Two posts hold the handle of a brass blowtorch off its tank. A spacer sits between each post and the tank wall.

- The wall has a flat seat 14.5 mm across. The post's end is a hexagon 10 mm across flats, 3.1 mm from that seat.
- An M6 screw from inside the tank passes through the spacer into the post and clamps all three.
- The handle's 60 N may fall on one post, 44 mm from the seat, in any direction across the screw. The joint must not open.
- A spanner on the hexagon must not mark the polished wall.
- Outdoor use, in plain view beside bright plated posts.
- 8,000 a year, two per torch.

The gap sets the length, 3.1 mm, and the screw sets the bore, 6.2 mm. The outside diameter is mine to choose. I want it as wide as possible to resist tilting, yet hidden behind the hexagon, so it is 9.5 mm.

The load gives 60 x 44 = 2,640 N·mm at the seat. A ring of 9.5 by 6.2 mm stays closed if the screw clamps with about 1.6 kN, which an M6 screw can give. That is 38 MPa on the ring's 41 mm².

It is turned and parted off from C360 brass bar, with square ends, then nickel plated to match the posts.

The part in OpenSCAD (millimetres):

```openscad
// Post spacer.

$fn = 96;

TANK_D = 106;
POST_X = 56.5;
SPACER_D = 9.5;
POST_SEAT_H = 0.4;
ANCHOR_HOLE = 6.2;
TANK_R = TANK_D / 2;
SPACER_X = TANK_R + POST_SEAT_H;

d = SPACER_D;
inside = ANCHOR_HOLE;
length = POST_X - SPACER_X;

linear_extrude(height = length)
    difference() {
        circle(d = d);
        circle(d = inside);
    }
```
